Copper wire wound round each of a servo motor's twelve stator teeth has to turn over the steel at both ends without touching it, which calls for 24 of these per motor, 240,000 a year. The tooth is 11 mm wide and runs from 41 to 52.5 mm from the motor's axis, with a 2.5 mm hole in the stator's end face at 55.5; slot papers stand 2.5 mm out of the stack close against the tooth's flanks. The coil, 22 turns of two 0.95 mm wires, fills 41.8 to 51.5 mm and builds up 4.2 mm thick at its inner end and 6.8 at its outer, the rotor's space begins inside 38.75 mm, neighbouring teeth are 30° away, and the winding runs at about 125 °C.

I use a bobbin end: a saddle for the wire between two cheeks. Glass-filled PA6 in a flame-retardant grade suits the heat, and at 240,000 a year moulding is the obvious process. Everything draws along one axis, with the parting at the face on the steel.

The saddle is 5.5 mm high with 2.7 mm rounded edges, so the wire bends gently. It is 10.9 mm wide at its foot, just under the tooth, and the slot papers pass outside it.

The coil tops out at 9.7 mm at the inner end and 12.3 at the outer, so the cheeks are 11 and 13 mm high. Both are 1.6 thick. The inner one starts at 39.4 mm, clear of the rotor; the outer one is 26 mm wide, leaving about 2 mm to its neighbour.

A pocket under the saddle keeps that wall near 1.6 mm too and avoids sinks. A tapered peg in the stator's hole locates the part until the wire holds it.

The model, in build123d:

```python
"""Tooth insulator. Stands on the end of the tooth on X: a saddle between two cheeks, and a peg for the yoke."""

import math
from build123d import *

TOOTH_W = 11
SHOE_R = 41
YOKE_R = 52.5
PEG_R = 55.5
PEG_D = 2.3
PEG_L = 2
SADDLE_H, CHEEK_T, INNER_CHEEK, OUTER_CHEEK = 5.5, 1.6, (17, 11), (26, 13)  # width and height


def lean(depth, draft):
    return depth * math.tan(math.radians(draft))


def outline(corners, plane=Plane.XZ):
    """A sketch through the corners; a third number rounds that corner. On YZ they are (across the tooth, height above the steel)."""
    with BuildSketch(plane) as sketch:
        Polygon(*[c[:2] for c in corners], align=None)
        for x, y, r in (c for c in corners if len(c) == 3):
            fillet(sketch.vertices().sort_by_distance((x, y, 0))[0], r)
    return sketch.sketch


def saddle_pocket():
    with BuildPart() as pocket:
        with BuildSketch():
            with Locations(((SHOE_R + YOKE_R) / 2, 0)):
                RectangleRounded(YOKE_R - SHOE_R - 0.4, TOOTH_W - 2 * CHEEK_T - 0.4, 1.5)
        extrude(amount=SADDLE_H - CHEEK_T, taper=2)
        fillet(pocket.edges().group_by(Axis.Z)[-1], 1.1)
    return pocket.part


w = TOOTH_W / 2 - 0.05
with BuildPart() as insulator:
    for (width, height), x in ((INNER_CHEEK, SHOE_R - CHEEK_T / 2), (OUTER_CHEEK, YOKE_R + CHEEK_T / 2)):
        with BuildSketch():
            with Locations((x, 0)):
                RectangleRounded(CHEEK_T, width, 0.5)
        extrude(amount=height, taper=0.7)
    saddle = outline([(-w, 0), (w, 0), (w - lean(SADDLE_H, 1), SADDLE_H, 2.7), (lean(SADDLE_H, 1) - w, SADDLE_H, 2.7)], Plane.YZ.offset(SHOE_R - CHEEK_T / 2))
    extrude(saddle, amount=YOKE_R - SHOE_R + CHEEK_T, dir=(1, 0, 0))
    roots = insulator.edges(Select.NEW).filter_by(lambda e: SHOE_R - 0.2 < e.center().X < YOKE_R + 0.2 and e.center().Z > 0.1)
    fillet(roots, 0.4)
    with Locations((PEG_R, 0)):  # the ear that carries the peg
        Cone(2.8, 2.7, CHEEK_T, align=(Align.CENTER, Align.CENTER, Align.MIN))
    with Locations((PEG_R, 0, 0)):
        Cone(PEG_D / 2 - 0.1, PEG_D / 2, PEG_L, align=(Align.CENTER, Align.CENTER, Align.MAX))
    add(saddle_pocket(), mode=Mode.SUBTRACT)

result = insulator.part
```
